- Evaporator of a chiller's bath: propane boils in it from bottom to top. 2,000 a year.
- Duty: 800 W with the bath at +20 °C. Assume 500 W/m²K. Pressure 12 bar.
- Datum: centre of the tank floor's top face, y to the rear. The tank is 170 × 260 mm inside and open at the top.
- Both ends leave downward through 8.1 mm bosses, inlet at (54, -82), outlet at (54, 43).
- Foam and a shelf reach 22 mm below the floor. Both ends are torch brazed under them: inlet on a 6.5 mm plug, outlet in an 8.1 mm bore.
- End-wall hooks hold it within 14.5 mm of the wall, 24.3 mm up at the rear, 29.3 mm in front.
- A pipe stands 17 mm from the front wall, a clipped hose 19.5 mm from the rear.
- The lowest filling, 5 L, stands 119 mm high. Water or ethanol.

Surface decides the length. About 5.1 m of 8 mm tube lies in the bath: π × 0.008 × 5.1 = 0.128 m², so 800 W needs 800 / (500 × 0.128) = 12.5 K.

Stainless 304 bears the coolant bare. It conducts poorly, but 0.7 mm of it adds only 0.0007 / 15 = 0.00005 m²K/W to the 0.002 at the surface. At 12 bar the wall sees 1.2 × 6.6 / 1.4 = 5.7 MPa.

Except where they join the legs, the seven turns follow the walls, 6 mm off them, which clears pipe and hose. The pitch of 11 mm leaves 3 mm between turns for liquid. The top is 98 mm up, so 5 L covers it. Full turns stay level at the sides and rear and climb across the front, to suit the two hook heights.

Every bend has 20 mm radius, so one bending tool does them all. The legs are parallel and drop through both bosses together. They end 83.5 mm below the shelf, which keeps the torch away from the foam.

The model, in CadQuery:

```python
"""Evaporator. The origin is on the ground, under the middle of the chiller's front; the brief's datum, on the tank floor, lies at (0, 252, 335.7)."""

import math
import cadquery as cq

TANK_W = 170
TANK_L = 260
TANK_Y = 252
COIL_OUT = (54, 295)
COIL_IN = (54, 170)
COIL_D, COIL_WALL, COIL_R, COIL_PITCH, COIL_TURNS, COIL_GAP, COIL_Z, COIL_LEG = 8, 0.7, 20, 11, 7, 10, 364, 230  # the long legs, which keep the torch from the foam


def coil_path():
    """Level at the sides and the rear, it climbs one pitch across the front."""
    x, front, rear = TANK_W / 2 - COIL_GAP, TANK_Y - TANK_L / 2 + COIL_GAP, TANK_Y + TANK_L / 2 - COIL_GAP
    turns = [(s * x, y, COIL_Z + k * COIL_PITCH) for k in range(COIL_TURNS) for s, y in ((-1, front if k else COIL_IN[1]), (-1, rear), (1, rear), (1, front))][:-1]
    return [(*COIL_IN, COIL_LEG), (*COIL_IN, COIL_Z), *turns, (*COIL_OUT, turns[-1][2]), (*COIL_OUT, COIL_LEG)]


EVAPORATOR = coil_path(), COIL_D, COIL_WALL, COIL_R


def pipe(corners, d, wall, radius):
    """A tube through the corners, bent at each to the same radius; solid if it has no wall."""
    points = [cq.Vector(*p) for p in corners]
    edges = []
    last = points[0]
    for a, b, c in zip(points, points[1:], points[2:]):
        into, out = (b - a).normalized(), (c - b).normalized()
        back = radius * math.tan(into.getAngle(out) / 2)
        start = b - into * back
        if (start - last).Length > 1e-6:
            edges.append(cq.Edge.makeLine(last, start))
        last = b + out * back
        edges.append(cq.Edge.makeTangentArc(start, into, last))
    edges.append(cq.Edge.makeLine(last, points[-1]))
    path = cq.Wire.assembleEdges(edges)

    profile = cq.Workplane(cq.Plane(origin=points[0], normal=points[1] - points[0])).circle(d / 2)
    if wall:
        profile = profile.circle(d / 2 - wall)
    return profile.sweep(path, transition="transformed")


result = pipe(*EVAPORATOR)
```
